The shaft of a 400 W servo motor carries the magnets, drives the load and turns the encoder at up to 4500 rpm; 50,000 are made a year. Counting from the mounting face, rearward positive, its output end is 14 h6 to −30 mm with a 5 mm keyway and an M4 thread, and it passes an 18 mm hole up to the face; a 17 mm bearing with a 22.8 mm inner ring sits from 1.5 to 11.5 mm, ten magnets with an 18.6 mm inside diameter from 19.5 to 63.25 mm, a 10 mm bearing with a 16.4 mm inner ring from 80.5 to 89.5 mm with a 1 mm circlip behind it, and an 8 mm encoder hub stops at 92 mm, held by two M3 set screws at 97.5 mm, with room for the shaft to 103 mm. The tip takes 245 N sideways, with 98 N of thrust either way and 3.8 N m, and inertia must be low.

Several neighbours sit on one axis, so the shaft is turned from C45 bar and its four seats, 14, 17, 10 and 8 mm, are ground between centres. At the output end the mouth of the M4 hole is therefore a 60° centre, 6.7 mm across at the face and narrowing to 4.3 mm at 2.1 mm deep; with only a 90° countersink 0.3 mm deep, a 60° point would bear on the thread's edge. A 4.3 mm recess goes on to 3.2 mm deep, where the point has narrowed to 3.0 mm and clears the thread's 3.3 mm bore. Below it, 8.8 mm of thread remain.

- Stress is low. At the keyway's inner end, 245 N × 22.5 mm over about 205 mm³ gives 27 MPa, so plain C45 will do.
- Under the magnets the shaft is solid, 18.5 mm across. This steel is also the return path for their flux.
- A 20 mm collar between 11.5 and 19.5 mm stops the front bearing on one side and the magnets on the other.
- Behind the magnets it drops to a 14.5 mm neck, which saves inertia and still gives the rear bearing a shoulder.
- Undercuts 0.25 mm deep let the grinding wheel run out at both bearing shoulders.
- The step at 92 mm sets the hub's position. A flat 0.5 mm deep gives one set screw a positive hold against turning.

CAD program (CadQuery, mm):

```python
"""Shaft."""

import math
import cadquery as cq

LEAD_IN = 0.5  # chamfer on the shaft's ends and on the seats of front bearing and magnets
PILOT_H = 3
FRONT_BEARING = (17, 35, 10, 22.8)  # 6003-2RZ
REAR_BEARING = (10, 30, 9, 16.4)  # 6200-2RZ
FRONT_BEARING_Z, REAR_BEARING_Z = 1.5, 80.5
SHAFT_FIT = 0.005
CIRCLIP_Z = REAR_BEARING_Z + REAR_BEARING[2]
GROOVE_D = 9.6
GROOVE_W = 1.1
CORE_Z = 19.5
SHEET, SHEETS = 0.35, 125  # the magnets are as long as the stator's stack of steel sheets
CORE_L = SHEET * SHEETS
CORE_END_Z = CORE_Z + CORE_L
TIP_Z, SHAFT_D = -30, 13.995  # 14 h6
STEP_Z, STEP_R = -PILOT_H, 0.8
KEY_W = 5
KEY_DEPTH = 3
KEY_L = 20
KEY_Z = -17.5
END_THREAD, END_THREAD_L, END_DRILL, END_DRILL_L = 4, 12, 3.3, 15  # depths from the end face
END_CENTRE_D, END_RECESS_D, END_RECESS_L = 6.7, 4.3, 3.2  # 60 degree centre in the output end, and the recess that keeps its point off the thread
COLLAR_D, ROTOR_CORE_D, NECK_D = 20, 18.5, 14.5
NECK_Z, STUB_Z, STUB_END_Z, STUB_D = CORE_END_Z + LEAD_IN, 92, 101, 7.99
FLAT_Z, FLAT_DEPTH = 95, 0.5  # for the disc hub's first set screw, a quarter turn from the keyway
CENTRE_D = 2.5  # centre hole in the encoder end
UNDERCUT_W, UNDERCUT_H = 1.5, 0.25  # run-out for the grinding wheel


def tan(degrees):
    return math.tan(math.radians(degrees))


def shaft_profile():
    """Corners (radius, z) from the driving end to the encoder end."""
    end, front, collar, core = SHAFT_D / 2, (FRONT_BEARING[0] + SHAFT_FIT) / 2, COLLAR_D / 2, ROTOR_CORE_D / 2
    neck, rear, stub, c = NECK_D / 2, (REAR_BEARING[0] + SHAFT_FIT) / 2, STUB_D / 2, LEAD_IN
    collar_z = FRONT_BEARING_Z + FRONT_BEARING[2]
    return [
        (end - c, TIP_Z), (end, TIP_Z + c), (end, STEP_Z), (front - c, STEP_Z), (front, STEP_Z + c),
        (front, collar_z - UNDERCUT_W), (front - UNDERCUT_H, collar_z - UNDERCUT_W), (front - UNDERCUT_H, collar_z), (collar, collar_z),
        (collar, CORE_Z), (core, CORE_Z), (core, NECK_Z - c), (core - c, NECK_Z), (neck, NECK_Z), (neck, REAR_BEARING_Z),
        (rear - UNDERCUT_H, REAR_BEARING_Z), (rear - UNDERCUT_H, REAR_BEARING_Z + UNDERCUT_W), (rear, REAR_BEARING_Z + UNDERCUT_W),
        (rear, CIRCLIP_Z), (GROOVE_D / 2, CIRCLIP_Z), (GROOVE_D / 2, CIRCLIP_Z + GROOVE_W), (rear, CIRCLIP_Z + GROOVE_W),
        (rear, STUB_Z - 0.3), (rear - 0.3, STUB_Z), (stub, STUB_Z), (stub, STUB_END_Z - c), (stub - c, STUB_END_Z),
    ]


def is_step(edge):
    """The inner corners at the front bearing's step and at the neck."""
    return any(
        abs(edge.radius() - radius) < 1e-3 and abs(edge.Center().z - z) < 1e-3
        for radius, z in [(SHAFT_D / 2, STEP_Z), (NECK_D / 2, NECK_Z)]
    )


thread, drill, centre, recess = END_THREAD / 2, END_DRILL / 2, END_CENTRE_D / 2, END_RECESS_D / 2
end_hole = [(0, END_DRILL_L + drill / tan(59)), (drill, END_DRILL_L), (drill, END_THREAD_L), (thread, END_THREAD_L), (thread, END_RECESS_L), (recess, END_RECESS_L), (recess, (centre - recess) / tan(30)), (centre, 0)]
shaft = (
    cq.Workplane("XZ")
    .polyline([(r, TIP_Z + z) for r, z in end_hole] + shaft_profile() + [(CENTRE_D / 2, STUB_END_Z), (0, STUB_END_Z - CENTRE_D / 2 / tan(30))])
    .close()
    .revolve(360, (0, 0, 0), (0, 1, 0))
    .edges("%CIRCLE")
    .filter(is_step)
    .fillet(STEP_R)
)
keyway = (
    cq.Workplane("YZ")
    .workplane(offset=SHAFT_D / 2 - KEY_DEPTH)
    .center(0, KEY_Z)
    .slot2D(KEY_L, KEY_W, 90)
    .extrude(SHAFT_D / 2)
)
flat = (
    cq.Workplane("XY", origin=(0, STUB_D / 2 - FLAT_DEPTH, FLAT_Z))
    .box(STUB_D, STUB_D, STUB_END_Z - FLAT_Z, centered=(True, False, False))
)

result = shaft.cut(keyway).cut(flat)
```
